A mist tube, 68 mm across, rises from the top of the robot's tank and carries a nozzle that reaches 583 mm above the tank's roof. The tube stands in a socket that grips it only low down, so the nozzle can sway. Steady it to within 5 mm each way, and hide the joint. The tube must still pull out by hand.

Heights are from the tank's roof, on the tube's axis. The socket runs from −57 to +9, is 75 mm across at its top, and gives the tube 0.25 mm a side at its foot. The roof is 3 mm thick with 4 mm holes at 50.5 mm in front of and behind the axis, reached from below before the tank is closed. Two loose covers surround the part with a hexagon, 114.2 mm across flats, with flats to left and right and corner radii of 40.6 mm.

It is in full view. Fog and wiping wet it. Quantity: 1,000 a year.

Sway depends on how far apart the tube's two supports are, so I put the upper one as high as looks allow. The collar is 45 tall, and its guide lies in the top 14, with a throat that gives the tube 0.3 a side. Over the 100 between socket foot and throat, the play of 0.25 + 0.3 lets the nozzle move about 3 mm each way.

The outside is a rounded hexagon, 113 across flats, which leaves 0.6 to the covers. It stays nearly upright for 20 and then tapers to 84 at the top. With walls of 2.5 it is hollow and clears the socket's top easily.

I mould it in white ABS. Core and cavity meet in the throat, and the bore opens both ways from there, so the tube also finds its way in. Two posts inside take tapping screws from under the roof, and no screw shows.

CAD program (CadQuery, mm):

```python
"""Collar. Here z is measured from the floor, and the tank's roof, on which the collar stands, is at LEDGE_Z. The front is -y."""

import math
import cadquery as cq

DRAFT = 0.6
PILOT = {2.9: 2.3, 3.5: 2.8}  # for tapping screws
LEDGE_Z = 757
COLLAR_AF, COLLAR_R, COLLAR_KNEE, COLLAR_TOP_AF, COLLAR_TOP_R, COLLAR_TOP, COLLAR_WALL, COLLAR_SCREW_Y = 113, 40, 777, 84, 26, 802, 2.5, 50.5
TUBE_D = 68
COLLAR_PLAY = 0.3


def tan(degrees):
    return math.tan(math.radians(degrees))


def peg(at, d, length, draft):
    """An upright pin of diameter d at its root, which narrows by the draft."""
    return cq.Workplane(obj=cq.Solid.makeCone(d / 2, d / 2 - length * tan(draft), length, cq.Vector(*at)))


def hexagon(across, radius):
    corner = across / 2 / math.cos(math.radians(30))
    points = [(corner * math.cos(math.radians(a)), corner * math.sin(math.radians(a))) for a in range(30, 390, 60)]
    return cq.Sketch().polygon(points + points[:1]).vertices().fillet(radius)


def collar_body(inset=0):
    sections = [
        hexagon(across - 2 * inset, radius - inset).moved(cq.Location(cq.Vector(0, 0, z)))
        for z, across, radius in (
            (LEDGE_Z, COLLAR_AF, COLLAR_R),
            (COLLAR_KNEE - inset / 3, COLLAR_AF - 0.8, COLLAR_R),
            (COLLAR_TOP - inset, COLLAR_TOP_AF + 0.8 * inset, COLLAR_TOP_R),
        )
    ]
    return cq.Workplane("XY").placeSketch(*sections).loft(ruled=True)


COLLAR_GUIDE_Z, COLLAR_THROAT_Z = COLLAR_TOP - 14, COLLAR_TOP - 1.5

bore = TUBE_D / 2 + COLLAR_PLAY
collar = (
    collar_body()
    .cut(collar_body(COLLAR_WALL))
    .union(peg((0, 0, COLLAR_GUIDE_Z), TUBE_D + 5, COLLAR_TOP - COLLAR_GUIDE_Z - 1, -0.8))  # steadies the tube above its socket
)
for s in (-1, 1):
    foot = (0, s * COLLAR_SCREW_Y, LEDGE_Z)
    collar = collar.union(peg(foot, 7, 40, -DRAFT).intersect(collar_body(COLLAR_WALL / 2)))
    collar = collar.cut(peg(foot, PILOT[3.5] + 0.1, 26, DRAFT))

throat = (
    cq.Workplane("XZ")
    .polyline([(0, COLLAR_GUIDE_Z), (bore + 0.15, COLLAR_GUIDE_Z), (bore, COLLAR_THROAT_Z), (bore + 0.6, COLLAR_TOP), (0, COLLAR_TOP)])
    .close()
    .revolve(360, (0, 0, 0), (0, 1, 0))
)

result = collar.cut(throat)
```
